A toy robot carries its drum on a short bar at the chest. This piece connects the two: it goes into the drum's socket, and onto the bar from below. All sizes are from the bar's axis.

- Bar: hexagonal, 3 mm across flats, one corner up and one down. It is 4 mm long between two cheeks.
- The chest's wall is 3.7 mm behind the axis.
- The drum has a hexagonal push-in socket for a 2.8 mm peg, 2.9 mm across flats and 3.1 mm deep. Its mouth faces up, 4 mm below the axis. Three ribs inside, with their crests on a 2.65 mm circle, grip the peg; 10 to 30 N draws it out.
- The drum's centre lies 4 mm ahead of the axis. It must not swing on the bar when it is struck.
- It should come off at a pull of 15 to 40 N, without damage, many times.
- Yearly number: 100,000.

The clip has to spring open often, which calls for PA6 rather than a stiffer plastic.

Two jaws embrace the hexagonal bar. Their flat insides lie on the bar's flats, so the drum can't swing. The mouth is 2.4 mm wide for the 3 mm bar, and each jaw gives 0.3 mm. A slot between the jaws goes down to 2.8 mm below the axis. Each jaw then bends over about 4 mm; without the slot, only the 2 mm beside the bar would flex.

The catches slope 45°, so a downward pull opens them. I estimate 25 N, still to be tested.

The clip is 3.8 mm thick, for 0.1 mm of play at each cheek, and 5.2 mm wide, which leaves 1.1 mm to the chest. A hexagonal peg, 3 mm long, goes into the drum and keeps it square. But the socket's ribs alone don't hold it well enough: they may let go at 10 N, 5 N under the least pull allowed, and the clip then stays on the bar. So the peg is glued into the drum with cyanoacrylate, in the factory and before the drum goes on the bar; the clip then always comes off with the drum. A pull of 40 N puts only about 1.5 MPa on the 26 mm² of its sides.

Apart from the peg, the outline is the same through the whole thickness, so the mould simply parts in the middle plane.

The part in CadQuery (millimetres):

```python
"""Drum clip. The bar's axis is Z; the mouth opens toward +Y, and the peg points to -Y."""

import cadquery as cq
from math import radians, sqrt, tan

LEAD_IN = 0.3
BAR = 3  # the bars that clips snap on
CLIP_T, CLIP_W, CLIP_MOUTH, CLIP_DROP, CLIP_HEX, CLIP_PEG_L = 3.8, 5.2, 2.4, 4, 2.8, 3
CLIP_CATCH = 45  # slope of the catches: about 25 N pulls the drum off


def corner_radius(across_flats):
    return across_flats / sqrt(3)


def peg(plane, d, length, hexagon=False):
    """A round or hexagonal peg that stands on the plane, with a lead-in at its end."""
    base = cq.Workplane(plane)
    profile = base.polygon(6, 2 * corner_radius(d)) if hexagon else base.circle(d / 2)
    end = cq.selectors.DirectionMinMaxSelector(plane.zDir)
    return profile.extrude(length).faces(end).edges().chamfer(LEAD_IN)


bar, mouth = corner_radius(BAR), CLIP_MOUTH / 2
catch = bar / 2 + (BAR / 2 - mouth) / tan(radians(CLIP_CATCH))
outer = [(CLIP_W / 2 - 1, -CLIP_DROP), (CLIP_W / 2, 1 - CLIP_DROP), (CLIP_W / 2, 1.8), (CLIP_W / 2 - 0.4, 2.6)]
inner = [(BAR / 2 + 0.1, 2.6), (mouth, catch + 0.3), (mouth, catch), (BAR / 2, bar / 2), (BAR / 2, -bar / 2), (0.6, 0.6 * tan(radians(30)) - bar), (0.6, 1.2 - CLIP_DROP)]

result = (
    cq.Workplane("XY")
    .polyline(outer + inner + [(-x, y) for x, y in (outer + inner)[::-1]])
    .close()
    .extrude(CLIP_T / 2, both=True)
    .union(peg(cq.Plane.named("XZ", origin=(0, -CLIP_DROP, 0)), CLIP_HEX, CLIP_PEG_L, hexagon=True))  # glued into the drum, as the socket's ribs may let go at 10 N
)
```
